This cap closes the gear housing of a robot's wrist-bend axis and holds the outer bearing of its input shaft. Datum is the housing's outer face, outward positive.

- Housing: 84 mm across, 60 mm bore, O-ring in its face at 65.5 mm diameter. Twelve M3 screws on a 74 circle pass through it into the forearm, and should hold the cap too.
- In the bore, screw heads reach up to −1.9. A gear hub 18.8 mm across ends at −0.3.
- Bearing: 10 × 22 × 6, sealed, from +0.3 to +6.3. Outward thrust of the shaft ends here; leave it 0.2 mm of float.
- A belt pulley, 34 mm across, begins at +7.8.
- The cap sits in a round recess of 85 mm.

The shaft turns at up to 6,000 rpm, and the belt pulls with about 110 N at peak. It has to run true with the 60 mm bore. 300 a year.

Running true matters most here, so the spigot for the 60 mm bore and the 22 mm bearing seat are turned in one chucking. The loads are small, so the cap is 6061-T6.

The spigot is 1.5 mm deep, which leaves 0.4 mm to the screw heads behind it. The flange is 84 mm across and 5 mm thick, with twelve 3.4 mm holes, so the housing's own screws hold the cap as well. It lies flat on the O-ring and needs no groove.

The bearing is longer than the flange is thick. A boss, 28 mm across, therefore carries the seat on to +6.5. There a lip 0.8 mm thick, with a 19 mm hole, catches the outer ring and takes the outward thrust, after the 0.2 mm of float. The boss ends at +7.3, 0.5 mm short of the pulley. The seat is open toward the inside, so the gear hub has room in it.

CAD program (FreeCAD, mm):

```python
"""J5 cap, for the wrist-bend axis. z = 0 is the wrist centre and +z points outward, so the housing's outer face lies at z = 55."""

import math
import FreeCAD as App
import Part
from FreeCAD import Vector


def polar(r, angle):
    return r * math.cos(math.radians(angle)), r * math.sin(math.radians(angle))


def ring(pcd, count):
    """Points on a bolt circle; they straddle the x axis."""
    return [polar(pcd / 2, 180 / count + k * 360 / count) for k in range(count)]


def spigot_r(bore, play):
    """The radius of a spigot that slides into a bore."""
    return (bore - play) / 2


PRESS = 0.02  # play of the cap's closer spigot
CLEAR = {3: 3.4, 4: 4.5, 5: 5.5, 6: 6.6, 8: 9, 10: 11, 12: 13.5, 16: 18}
SPLINE_D = 60
CUP_DEPTH = 21.4
WAVE_L = 11.1
FORK_SEAT_Y = 46
FORK_FLANGE_D = 84
FORK_PCD = 74
SMALL_OD = 22
SMALL_W = 6
GRIP_SHIM_T = 0.2
INPUT_FLOAT = 0.2
J5_OUT_Y = 22
J5_HOUSING_T = 9
J5_CAP_T = 5
J5_CAP_SPIGOT = 1.5
J5_CAP_LIP = 0.8
J5_COLLAR = 0.6
J5_SPLINE_Y, J5_CAP_Y = J5_OUT_Y + GRIP_SHIM_T + CUP_DEPTH, FORK_SEAT_Y + J5_HOUSING_T
J5_INPUT_Y = J5_SPLINE_Y + WAVE_L + J5_COLLAR


def broken(outline, edge):
    """The half section (r, z) of a turned piece, listed counter-clockwise, with its square outer corners chamfered."""
    points = []
    for before, here, after in zip(outline[-1:] + outline, outline, outline[1:] + outline[:1]):
        corner = Vector(*here)
        a, b = corner - Vector(*before), Vector(*after) - corner
        shortest = min(a.Length, b.Length)
        a.normalize()
        b.normalize()
        if here[0] > 0 and a.cross(b).z > 0.99 and shortest > 2 * edge:
            start, end = corner - a * edge, corner + b * edge
            points += [(start.x, start.y), (end.x, end.y)]
        else:
            points.append(here)
    return points


def half(outline):
    """A half section (r, z), ready to be revolved about the z axis."""
    points = [Vector(r, 0, z) for r, z in outline]
    return Part.Face(Part.makePolygon(points + points[:1]))


J5_LIP_Y = J5_INPUT_Y + SMALL_W + INPUT_FLOAT
J5_CAP = broken([
    (SMALL_OD / 2, J5_CAP_Y - J5_CAP_SPIGOT),
    (spigot_r(SPLINE_D, PRESS), J5_CAP_Y - J5_CAP_SPIGOT),
    (spigot_r(SPLINE_D, PRESS), J5_CAP_Y),
    (FORK_FLANGE_D / 2, J5_CAP_Y),
    (FORK_FLANGE_D / 2, J5_CAP_Y + J5_CAP_T),
    (SMALL_OD / 2 + 3, J5_CAP_Y + J5_CAP_T),
    (SMALL_OD / 2 + 3, J5_LIP_Y + J5_CAP_LIP),
    (SMALL_OD / 2 - 1.5, J5_LIP_Y + J5_CAP_LIP),
    (SMALL_OD / 2 - 1.5, J5_LIP_Y),
    (SMALL_OD / 2, J5_LIP_Y),
], 0.3)
J5_CAP_HOLES = [Part.makeCylinder(CLEAR[3] / 2, J5_CAP_T, Vector(x, y, J5_CAP_Y)) for x, y in ring(FORK_PCD, 12)]

cap = half(J5_CAP).revolve(Vector(0, 0, 0), Vector(0, 0, 1), 360)
cap = cap.cut(J5_CAP_HOLES)

result = cap
Part.show(result)
```
